Between its two decks a vehicle has a sunken bay, and each side of the bay needs a floor with sloping ends, 400 pieces a year. With x and y from the vehicle's middle and z from the floor, the frame offers rails with their tops at z = 352 and M6 threads at (337, ±40), (337, ±122) and (158, ±122). The decks' end walls stand at y = ±260 and reach down to z = 467.5. The side skin's return starts at x = 355; its top is flat at z = 354 as far as y = ±170, then rises straight to z = 467 at y = ±257.7. In the middle, a battery 210 wide must lift out; a hatch reaching to x = 144 and y = ±168.5 covers it and is held by M6 screws at (133, ±156). Two covers, which also reach to x = 144, lie on the slopes and close the opening between the hatch and the decks. No payload stands here, but rain and dirt do.

One sheet can be both floor and slopes. It is 2 mm 5052, 234 wide, laser cut and folded twice. The floor is 340 long at z = 354, and each end rises at 52 degrees to z = 467. That is 0.5 below the deck's wall and 0.7 short of its face, so the piece can lift out between the decks. The gap is no seal: rain off the wall can drip behind the slope, into the belly box below, which drains.

The inner edge is at x = 120. That opens 240 between the two sides for the 210 mm battery, and leaves a 24 mm margin on which the hatch rests. Two 8.7 mm holes in the margin take clinch nuts for the hatch's screws, as 2 mm of sheet can't hold a thread.

Six 7 mm holes meet the frame's nuts with room for welding errors. The shape is the same fore and aft, so the piece for the other side is this one turned round. Powder coat keeps the weather off.

The part in CadQuery (millimetres):

```python
"""Bay liner."""

import math
import cadquery as cq

M6_WIDE = 7  # ISO 273 coarse, where a folded sheet meets the welded frame
CLINCH_M6_HOLE = 8.7
SKIN = 2
SHOULDER_Z = 470
DECK_IN = 260
MID_SCREW_X = 133
BAY_Y = 170
BAY_Z = 354
LINER_IN, HATCH_SCREW_Y = 120, 156  # the liners' margins lie under the hatch
FLOOR_SCREW_Y, SILL_SCREW_Y = 122, 40
BAY_SLOPE = (SHOULDER_Z - BAY_Z) / (DECK_IN - BAY_Y)
SIDE_TOP = 467
PANEL_HALF = 354
POST_X = 337
FLOOR_RAIL_X = 158
BOTH = (-1, 1)


def bay_y(z):
    """Where the bay's slope passes a height."""
    return BAY_Y + (z - BAY_Z) / BAY_SLOPE


LINER_SCREWS = [(x, s * y) for s in BOTH for x, y in ((POST_X, FLOOR_SCREW_Y), (POST_X, SILL_SCREW_Y), (FLOOR_RAIL_X, FLOOR_SCREW_Y))]

# The bend's centre, and the step through the sheet square to the slope
bend = math.atan(BAY_SLOPE)
bend_y, bend_z = BAY_Y - SKIN * math.tan(bend / 2), BAY_Z + SKIN
out_y, out_z = SKIN * math.sin(bend), -SKIN * math.cos(bend)

result = (
    cq.Workplane("YZ")
    .workplane(offset=LINER_IN)
    .moveTo(0, BAY_Z)
    .lineTo(bend_y, BAY_Z)
    .tangentArcPoint((bend_y + out_y, bend_z + out_z), relative=False)
    .lineTo(bay_y(SIDE_TOP), SIDE_TOP)
    .lineTo(bay_y(SIDE_TOP) + out_y, SIDE_TOP + out_z)
    .lineTo(bend_y + 2 * out_y, bend_z + 2 * out_z)
    .tangentArcPoint((bend_y, BAY_Z - SKIN), relative=False)
    .lineTo(0, BAY_Z - SKIN)
    .close()
    .extrude(PANEL_HALF - LINER_IN)
    .mirror("XZ", union=True)
    # screw holes in the floor
    .copyWorkplane(cq.Workplane("XY", origin=(0, 0, BAY_Z)))
    .pushPoints(LINER_SCREWS)
    .hole(M6_WIDE, SKIN)
    .pushPoints([(MID_SCREW_X, s * HATCH_SCREW_Y) for s in BOTH])
    .hole(CLINCH_M6_HOLE, SKIN)
)
```
